In the nose of a drone, a camera and a rangefinder look out through three flat panes. This piece holds the panes in the nose's opening and carries the camera unit.

Datum: middle of the chin's front edge. From there the face rises and leans forward 32.5 degrees from vertical; the chin runs aft, dropping 4.5 degrees. The nose is 2.5 mm thick. Its opening is 76 mm wide and reaches 112 mm up the face and 122 mm along the chin. Its corners have a radius of 6 mm, and its walls run inward along the line that halves the angle between face and chin.

Panes are 2 mm thick and 68 mm wide, with corners of 4 mm radius. One covers 4 to 108 mm up the face; the others cover 5 to 83 and 89 to 118 mm along the chin. All should end flush with the skin.

The camera unit, about 0.35 kg, screws on from behind at two points 47 mm either side, 74 mm aft and 17 mm up. Its weight acts some 30 mm ahead of them. Landing shock is 3 g. Keep rain out; avoid glare. 100 a year.

The piece wraps round an edge, with recesses in two directions and posts in a third. A mould would need several slides for 100 a year, so I print it in PA12 powder and dye it black against glare.

It goes in from inside the nose. A flange 86 mm wide, 5 mm more than the opening on each side, gives a glue face on the inner skin. The middle part fills the opening with 0.25 mm of gap and ends flush outside.

At the top the flange ends 117 mm up the face. The opening's slanting end reaches 113.2 mm at the inner skin, so 3.8 mm is left to glue. A flange that ended at 114 mm would leave only 0.8 mm, too little to keep rain out.

Each pane lies in a recess 2 mm deep with 0.3 mm round it, on a ledge that reaches 2.5 mm under its edge. That carries a closed bead of glue, which keeps rain out.

Two posts stand beside the chin's opening, clear of the view. Their 2.3 mm holes, 11 mm deep, take thread-forming screws. At 3 g the camera unit weighs about 10 N. This acts some 30 mm ahead of the screws' seats and tips the unit about the posts' top edges, 6 mm above the screws: 10 x 30 / 6 = 50 N, or 25 N on each screw. Such a thread in PA12 holds some hundreds of newtons, so this is little for them.

CAD program (build123d, mm):

```python
"""Window surround. Glued into the nose from inside, by its flange; its two posts carry the camera's mount.
Drawn where it stands in the drone: x to port, y aft, z up from the ground. The middle of the chin's front edge lies at (0, -722, 281.3)."""

import math
from functools import cache
from typing import NamedTuple
from build123d import *

CROWN_Z, SHOULDER_Z, BELLY_Z = 453, 435, 270
SHOULDER_X, BELLY_X = 172, 158
SHOULDER_R, BILGE_R = 5, 22
FRAME_OUT = 577
COWL_WALL = 2.5
COWL_Y = FRAME_OUT + 1  # the nose's rim stands 1 mm off the fuselage
NOSE = ((COWL_Y, COWL_Y, SHOULDER_X, BELLY_X, SHOULDER_Z, CROWN_Z, BILGE_R), (624, 612, 169, 154, 426, 443, 22), (669, 647, 162, 144, 417, 430, 21), (715, 678, 142, 126, 407, 416, 19),
        (755, 702, 106, 98, 398, 402, 16), (779, 716, 72, 69, 391, 393, 13), (790, 722, 53, 52, 387, 388, 10))  # length at top and bottom, half width at top and bottom, shoulder, crown, bilge radius
CHIN_RISE = 4.5  # degrees
WINDOW_W, WINDOW_H, CHIN_L, WINDOW_CORNER, SURROUND_T, PANE_T = 76, 112, 122, 6, 6, 2
PANES = {"front": (4, 108), "chin": (5, 83), "range": (89, 118)}  # from the chin's edge
PANE_W = 68
MOUNT_Y = -648
MOUNT_SCREW_X = 47
MOUNT_SCREW_Z = 298
X = Vector(1, 0, 0)
Y = Vector(0, 1, 0)
SIDES = (-1, 1)
PITCH = {3: 0.5, 4: 0.7, 5: 0.8, 6: 1, 8: 1.25}
CORE = {3: 2.5, 4: 3.3, 5: 4.2, 6: 5, 8: 6.8}


def tan(degrees):
    return math.tan(math.radians(degrees))


def polar(r, degrees):
    return r * math.cos(math.radians(degrees)), r * math.sin(math.radians(degrees))


def point(place, *xyz):
    return (place * Pos(*xyz)).position


def way(place, *xyz):
    return point(place, *xyz) - place.position


class Bore(NamedTuple):
    """A drilled hole. d and depth are the thread's if it is tapped; sink is a countersink's diameter."""
    at: tuple
    along: Vector
    d: float
    depth: float
    kind: str = "plain"  # plain, flat, pointed, recess (over a countersink), reamed, tapped, tapped through
    sink: float = 0

    @property
    def drilled(self):
        return self.depth + 2 * PITCH[self.d] if self.kind == "tapped" else self.depth

    def placed(self, place):
        return self._replace(at=point(place, *self.at), along=way(place, *self.along))

    def mirrored(self):
        return self._replace(at=Vector(self.at) - 2 * X * Vector(self.at).X, along=self.along - 2 * X * self.along.X)


def drill(bores):
    """Cuts the holes into the piece that is being built."""
    tools = []
    for b in bores:
        mouth = Plane(Vector(b.at), z_dir=b.along)
        tools.append(Solid.make_cylinder(b.d / 2, b.depth, mouth))
        if b.kind == "tapped":
            tools.append(Solid.make_cylinder(CORE[b.d] / 2, b.drilled - b.depth, mouth.offset(b.depth)))
        if b.kind == "pointed":
            tools.append(Solid.make_cone(b.d / 2, 0, 0.3 * b.d, mouth.offset(b.depth)))
        if b.sink:
            tools += [Solid.make_cone(b.sink / 2, b.d / 2, (b.sink - b.d) / 2, mouth), Solid.make_cylinder(b.sink / 2, 0.3, mouth.offset(-0.3))]
    add(tools, mode=Mode.SUBTRACT)


def block(x, y, z, mode=Mode.ADD):
    """A box between two x, two y and two z."""
    with Locations((sum(x) / 2, sum(y) / 2, sum(z) / 2)):
        Box(abs(x[1] - x[0]), abs(y[1] - y[0]), abs(z[1] - z[0]), mode=mode)


def anticlockwise(points):
    return list(points if sum(a[0] * b[1] - a[1] * b[0] for a, b in zip(points, [*points[1:], points[0]])) > 0 else points[::-1])


def outline(points, radii=0):
    """A face through the points, with rounded corners."""
    radii = radii if isinstance(radii, (tuple, list)) else [radii] * len(points)
    with BuildSketch() as shape:
        Polygon(*anticlockwise(points), align=None)
        for corner, r in zip(points, radii):
            if r:
                fillet(shape.vertices().sort_by_distance((*corner, 0))[0], r)
    return shape.sketch


def rounded(x, half, r):
    """A plan between two x."""
    return outline([(u, v) for v, u in both_halves([(half, x[0]), (half, x[1])])], r)


def hull(top=SHOULDER_X, bottom=BELLY_X, shoulder=SHOULDER_Z, crown=CROWN_Z, belly=BELLY_Z, bilge=BILGE_R, edge=SHOULDER_R):
    """The fuselage's section: a crowned top, sides that lean in, round bilges."""
    with BuildSketch() as shape:
        with BuildLine():
            Polyline((-top, shoulder), (-bottom, belly), (bottom, belly), (top, shoulder))
            ThreePointArc((top, shoulder), (0, crown), (-top, shoulder))
        make_face()
        fillet(shape.vertices().sort_by(Axis.Y)[2:], edge)
        fillet(shape.vertices().sort_by(Axis.Y)[:2], bilge)
    return shape.sketch


def both_halves(half):
    return [*half, *[(-y, z) for y, z in half[::-1]]]


def chin_z(length):
    return BELLY_Z + (length - COWL_Y) * tan(CHIN_RISE)


CHIN_EDGE = Vector(0, -NOSE[-1][1], chin_z(NOSE[-1][1]))
FACE_UP = (Vector(0, -NOSE[-1][0], NOSE[-1][5]) - CHIN_EDGE).normalized()
NOSE_FACE = Plane(CHIN_EDGE, X, X.cross(FACE_UP)).location  # y up the face, z outward
CHIN = Plane(CHIN_EDGE, -X, (0, -tan(CHIN_RISE), -1)).location  # y aft, z outward


@cache
def nose_body(wall=0.0):
    """Lofted through sections that fan out from the frame's rim to the window's face."""
    sections = []
    for k, (top_l, low_l, top, bottom, shoulder, crown, bilge) in enumerate(NOSE):
        before, after = NOSE[max(k - 1, 0)], NOSE[min(k + 1, len(NOSE) - 1)]
        steep, floor = (math.hypot(1, (before[2] - after[2]) / (after[1] - before[1])), 1.1) if k < len(NOSE) - 1 else (0.6, 0.5)
        low = Vector(0, -low_l, chin_z(low_l))
        up = (Vector(0, -top_l, crown) - low).normalized()
        plane = Plane(low, X, X.cross(up))
        if wall and k in (0, len(NOSE) - 1):
            plane = plane.offset(-wall)
        height = lambda z: (z - low.Z) / up.Z
        sections.append(plane * hull(top - wall * steep, bottom - wall * steep, height(shoulder - wall * 1.3), height(crown - wall * 1.3), wall * floor / up.Z, bilge - wall, SHOULDER_R - wall))
    with BuildPart() as body:
        loft(sections)
    return body.part


WINDOW = Plane(CHIN_EDGE, X, way(NOSE_FACE, 0, 0, 1) + way(CHIN, 0, 0, 1)).location  # z out of the chin's edge, y toward the crown
WINDOW_SLOPE = way(WINDOW, 0, 0, 1).get_angle(way(CHIN, 0, 0, 1))
WINDOW_Y = (-polar(CHIN_L, WINDOW_SLOPE)[0], polar(WINDOW_H, WINDOW_SLOPE)[0])


def window_plate(width, front, chin, depth, under=0.0):
    """A plate that wraps round the chin's edge, from `under` to `depth` below the skin."""
    def corner(d):
        return point(WINDOW, 0, 0, -d / math.cos(math.radians(WINDOW_SLOPE)))
    rim = [corner(under), point(NOSE_FACE, 0, front, -under), point(NOSE_FACE, 0, front, -depth), corner(depth), point(CHIN, 0, chin, -depth), point(CHIN, 0, chin, -under)]
    with BuildPart() as plate:
        extrude(Plane.YZ * outline([(p.Y, p.Z) for p in rim]), width / 2, both=True)
    return plate.part


def window(grow, depth, under):
    """The opening in the nose, or what fills it."""
    with BuildPart() as opening:
        add(window_plate(WINDOW_W + 9, WINDOW_H + 9, CHIN_L + 9, depth, under))
        extrude(WINDOW * rounded((WINDOW_Y[0] - grow, WINDOW_Y[1] + grow), WINDOW_W / 2 + grow, WINDOW_CORNER + grow).rotate(Axis.Z, 90), 80, both=True, mode=Mode.INTERSECT)
    return opening.part


def pane_plan(name, grow=0.0):
    with BuildSketch() as plan:
        with Locations((0, sum(PANES[name]) / 2)):
            RectangleRounded(PANE_W + 2 * grow, PANES[name][1] - PANES[name][0] + 2 * grow, 4 + grow)
    return plan.sketch


PANE_PLACES = {"front": NOSE_FACE, "chin": CHIN, "range": CHIN}

with BuildPart() as surround:
    add(window_plate(WINDOW_W + 10, WINDOW_H + 5, CHIN_L + 8, SURROUND_T))  # the opening's slant takes 1.2 mm of the flange's glue face at the top
    for s in SIDES:
        block((s * (MOUNT_SCREW_X - 7), s * (MOUNT_SCREW_X + 6)), (MOUNT_Y - 14, MOUNT_Y), (BELLY_Z, MOUNT_SCREW_Z + 6))
    add(nose_body(COWL_WALL), mode=Mode.INTERSECT)
    add(window(-0.25, SURROUND_T - 0.5, 0))
    for name, place in PANE_PLACES.items():
        extrude(place * pane_plan(name, 0.3), -PANE_T, mode=Mode.SUBTRACT)
        extrude(place * pane_plan(name, -2.5), -SURROUND_T - 0.2, mode=Mode.SUBTRACT)
    drill([Bore((s * MOUNT_SCREW_X, MOUNT_Y, MOUNT_SCREW_Z), -Y, 2.3, 11) for s in SIDES])

result = surround.part
```
